Inside a hollow cast tree stump, a lift bar raises an automaton figure and three push rods move its limbs. They need guiding at the stump's top, 59 mm above the stage. Take the bar's centre as datum, x to the right.

- Lift bar: 1 mm thick across x, 3 mm deep. It rises 3.5 mm.
- Rods: 1 mm, at x = -2, 2 and 4, in line with the bar's centre. They rise up to 5 mm and must not rub noticeably, as limbs return by their own weight.
- Seat: the stump's brass top, an oval about 17 x 11.2 mm centred at x = 4.2. Its hollow is 13.2 x 6 mm, centred at x = 3.6. A wall rises at x = 5.9.
- It is seen through glass at close range.
- Quantity: 40 a year.

A thin lid on the stump guides all four members at once and keeps their spacing in one piece. It is laser cut from 1 mm brass C260, with the rod holes drilled in a jig, and can be soldered to the brass stump.

The bar's slot is 1.25 x 3.25 mm, or 0.125 mm of play on each side. The rods have 1.15 mm holes, so a limb's small weight can still bring its rod down. These fits leave webs of about 0.8 mm between slot and holes, close to the plate's own thickness.

The outline follows the oval, 11 mm deep, so from the front it reads as sawn wood. Front and back it bears on 2.5 mm of rim beside the 6 mm hollow. It is cut straight at x = 5.85 to sit against the wall. Black paint hides the brass.

The model, in FreeCAD:

```python
"""Rod guide. The lift bar's centre, the brief's datum, is at x = -5.5, y = 32.5 here; the underside lies on z = 0."""

import FreeCAD as App
import Part
from FreeCAD import Vector

FIGURE_X = -4.5
STATIONS = [FIGURE_X + offset for offset in (-3, -1, 1, 3)]
LEVER_T = 1
ROD_Y = 32.5
ROD_HOLE = 1.15
BAR_W = 3
STUMP_X = -1.3
STUMP_DEPTH = 5.6
GUIDE_T = 1


def holes(points, d, thickness):
    """Holes through a plate that lies on z = 0."""
    return [Part.makeCylinder(d / 2, thickness + 1, Vector(x, y, -0.5)) for x, y in points]


def block(x, y, length, width):
    """A cutting block that reaches past both sides of the guide; x is its low side, y its middle."""
    return Part.makeBox(length, width, GUIDE_T + 1, Vector(x, y - width / 2, -0.5))


LIMB_STATIONS = [STATIONS[k] for k in (0, 2, 3)]
GUIDE_HOLES = holes([(x, ROD_Y) for x in LIMB_STATIONS], ROD_HOLE, GUIDE_T)
STUMP_STEP_X = 0.4

outline = Part.Ellipse(Vector(STUMP_X, ROD_Y, 0), 8.4, STUMP_DEPTH - 0.1).toShape()
guide = Part.Face(Part.Wire([outline])).extrude(Vector(0, 0, GUIDE_T))
guide = guide.common(block(STUMP_STEP_X - 0.05 - 20, ROD_Y, 20, 20))

slot_l = LEVER_T + 0.25
guide = guide.cut(block(STATIONS[1] - slot_l / 2, ROD_Y, slot_l, BAR_W + 0.25))
guide = guide.cut(GUIDE_HOLES)

result = guide
Part.show(result)
```
